Sixteen of these housings stand at 12 mm pitch on a steel rail above a draw-out breaker, each with two 230 V, 6 A circuits, so 64,000 are needed a year. Measured ahead of the rail's face and up from the housing's underside, two bronze leaves, 2.6 x 0.8 mm and 3 mm either side of the middle, lie flat under it from 4 to 57 ahead, where the breaker's sliding contacts press up with 2.5 N each; inside they rise to clamping bars 9 mm wide, 45.2 and 67.6 up, each with a spring for two wires of 2.5 mm², 4 mm over their insulation. The wires come from the front over a shield that stands 66 ahead and reaches 44 up; the rail has a 3.2 mm screw hole 23 up, and a 1.2 mm lid closes one side.

Leaves and springs have to go in quickly, so the housing is a tray, open at one side. They are laid in sideways and the lid is welded on. With the lid it is 11.8 mm wide, which leaves 0.2 mm to the next one.

It is injection moulded in flame-retardant glass-filled polyamide. The number pays for a mould with two slides, one for the wire entries and one for the screw hole.

The outer walls are 1.6 mm thick and the closed side is 1.2. The floor backs the leaves, so the sliding contacts cannot bend them upward.

Seven pegs of 2.4 mm cross the inside: they stay the leaves and springs, and their ends enter the lid. A shelf carries each clamping bar, and a roof above it stops the wire.

The entries are 4.3 x 4.1 mm, so the insulation goes in too, with a slot above each for releasing the wire. The lowest lies 45 mm up, just over the shield. There are two rows of entries, one for each clamp. Between them the front wall stays closed: a wire pushed in there would not be held, and a bare end or a screwdriver would meet the upper circuit's live 230 V leaf about 25 mm in.

The model, in CadQuery:

```python
"""Control block. Two circuits, each with push-in clamps for two wires of 2.5 mm2.
x runs across, y back and z up; the rail's face is at y = 112, the underside at z = 360, and the lid goes on the -x side."""

from math import atan2, cos, degrees, dist, radians, sin, tan
import cadquery as cq

SIDES = (-1, 1)
DRAFT = 0.5
SHUT_OFF = 3  # draft of a notch where the halves of a mould slide shut on each other
PLAY = 0.2  # gap between neighbouring housings
WAY = 12
BLOCK_BACK = 112
BLOCK_SCREW_Z = 383
LEAF_T = 0.8
BLOCK_HALF = (WAY - PLAY) / 2
BLOCK_ROOM = 4.7
BLOCK_LOW = 360
BLOCK_TOE = 52
LEAF_RUN = (55.6, 107.5)
LEAF_HOOK_Z = 365.6
CIRCUITS = [(88.5, 405.2), (100, 427.6)]  # where a leaf turns forward into its wire clamp; each has its row of entries
ENTRY_END = 15.1
CRADLE_TOP = 441


def polar(centre, radius, angle):
    return centre[0] + radius * cos(radians(angle)), centre[1] + radius * sin(radians(angle))


def heading(a, b):
    return degrees(atan2(b[1] - a[1], b[0] - a[0]))


def outline(x, corners, inset=0):
    """A counterclockwise (y, z) polygon at x, its sides moved in by inset; a third number rounds that corner."""
    runs = []
    for before, corner, after in zip(corners[-1:] + corners[:-1], corners, corners[1:] + corners[:1]):
        into, out = heading(before, corner), heading(corner, after)
        turn = (out - into + 180) % 360 - 180
        point = polar(corner, inset / cos(radians(turn / 2)), into + turn / 2 + 90)
        radius = corner[2] if len(corner) > 2 else 0
        if radius:
            radius -= inset if turn > 0 else -inset
        back = radius * tan(radians(abs(turn) / 2))
        runs.append((polar(point, -back, into), polar(point, back, out)))
    path = cq.Workplane("YZ", origin=(x, 0, 0)).moveTo(*runs[-1][1])
    for start, end in runs:
        path = path.lineTo(*start)
        if dist(start, end) > 1e-6:
            path = path.tangentArcPoint(end, relative=False)
    return path.close().val()


def rect(u0, u1, v0, v1, radius=0):
    return (u0, v0, radius), (u1, v0, radius), (u1, v1, radius), (u0, v1, radius)


def pad(width, height, centre, radius=0):
    u, v = centre
    return rect(u - width / 2, u + width / 2, v - height / 2, v + height / 2, radius)


def along_x(corners, start, end, draft=DRAFT):
    """Extrudes a (y, z) polygon; with draft it narrows toward the end, with a negative one it widens."""
    inset = abs(end - start) * tan(radians(draft))
    return cq.Workplane(obj=cq.Solid.makeLoft([outline(start, corners), outline(end, corners, inset)], True))


BLOCK_OUTLINE = ((BLOCK_TOE, BLOCK_LOW, 1.5), (BLOCK_BACK, BLOCK_LOW), (BLOCK_BACK, CRADLE_TOP, 2), (84, CRADLE_TOP, 3), (64, 402, 3), (64, 369, 1),
                 (BLOCK_TOE, 369, 1.5))
BLOCK_ROOM_OUTLINE = ((BLOCK_TOE + 1.6, BLOCK_LOW + 1.6, 1), (BLOCK_BACK - 1.6, BLOCK_LOW + 1.6, 1), (BLOCK_BACK - 1.6, CRADLE_TOP - 1.6, 1),
                      (85, CRADLE_TOP - 1.6, 1.4), (65.6, 401.6, 1.4), (65.6, 367.4, 2.6), (BLOCK_TOE + 1.6, 367.4, 1))
BLOCK_PEGS = [*[peg for y, z in CIRCUITS for peg in ((y + 1.6, 376), (y - 1.6, 396), (y - 13.5, z + 6.8))],  # two stay the leaf, one the clamp
              (LEAF_RUN[0] + 4, LEAF_HOOK_Z - 1.6)]  # and both leaves hook over the last
LEAF_SLOTS = [(y - s * (1.1 - LEAF_T / 2), BLOCK_LOW + 0.8) for y, s in zip(LEAF_RUN, SIDES)]


def block_shell(open_side):
    """A control block's walls and screw boss; it is open to the left."""
    room = along_x(BLOCK_ROOM_OUTLINE, open_side, BLOCK_ROOM).faces(">X").edges().fillet(0.7)
    boss = along_x(pad(8, 6, (BLOCK_BACK - 5, BLOCK_SCREW_Z)), BLOCK_ROOM, -3)
    core = along_x(pad(6, 3.2, (BLOCK_BACK - 4.6, BLOCK_SCREW_Z), radius=0.6), BLOCK_HALF, 2.8, 1)  # cores the boss from outside
    screw = cq.Workplane("XZ", origin=(0, BLOCK_BACK, BLOCK_SCREW_Z)).circle(2.3 / 2).extrude(8)
    return along_x(BLOCK_OUTLINE, open_side, BLOCK_HALF).cut(room).union(boss).cut(core).cut(screw)


def wire_entries(y, z):
    """Two holes that take wires with their insulation, 4 across at most, and over them two slots that release them."""
    front = cq.Workplane("XZ", origin=(0, 60, z))
    depth = y - ENTRY_END - 60
    holes = front.pushPoints([(s * 2.65, 1.9) for s in SIDES]).rect(4.3, 4.1).extrude(-depth)
    slots = front.pushPoints([(s * 2.2, 7.2) for s in SIDES]).rect(3, 3).extrude(-depth)
    return holes, slots


half = LEAF_T / 2
block = block_shell(-BLOCK_ROOM)
for y, z in CIRCUITS:
    shelf = rect(y - 22.5, y - 6.5, z - 1.6, z - half)
    # roof with the wire stop
    roof = ((y - 19.4, z + 4.6), (y - 15.2, z + 4.6), (y - 15.2, z + 9.75), (y - 4.2, z + 9.75), (y - 4.2, z + half),
            (y - 3, z + half), (y - 3, z + 12), (y - 15.6, z + 12))
    for corners in (shelf, roof):
        block = block.union(along_x(corners, BLOCK_ROOM, -BLOCK_ROOM))
for slot in LEAF_SLOTS:
    block = block.cut(along_x(pad(2.2, 2.6, slot), BLOCK_ROOM, -BLOCK_ROOM, -SHUT_OFF))
peg_length = BLOCK_ROOM + BLOCK_HALF
for y, z in BLOCK_PEGS:
    peg = cq.Solid.makeCone(1.2, 1.2 - peg_length * tan(radians(DRAFT)), peg_length, cq.Vector(BLOCK_ROOM, y, z), cq.Vector(-1, 0, 0))
    block = block.union(cq.Workplane(obj=peg))
for y, z in CIRCUITS:  # between the rows the front wall stays closed, ahead of the upper circuit's live leaf
    for entry in wire_entries(y, z):
        block = block.cut(entry)

result = block
```
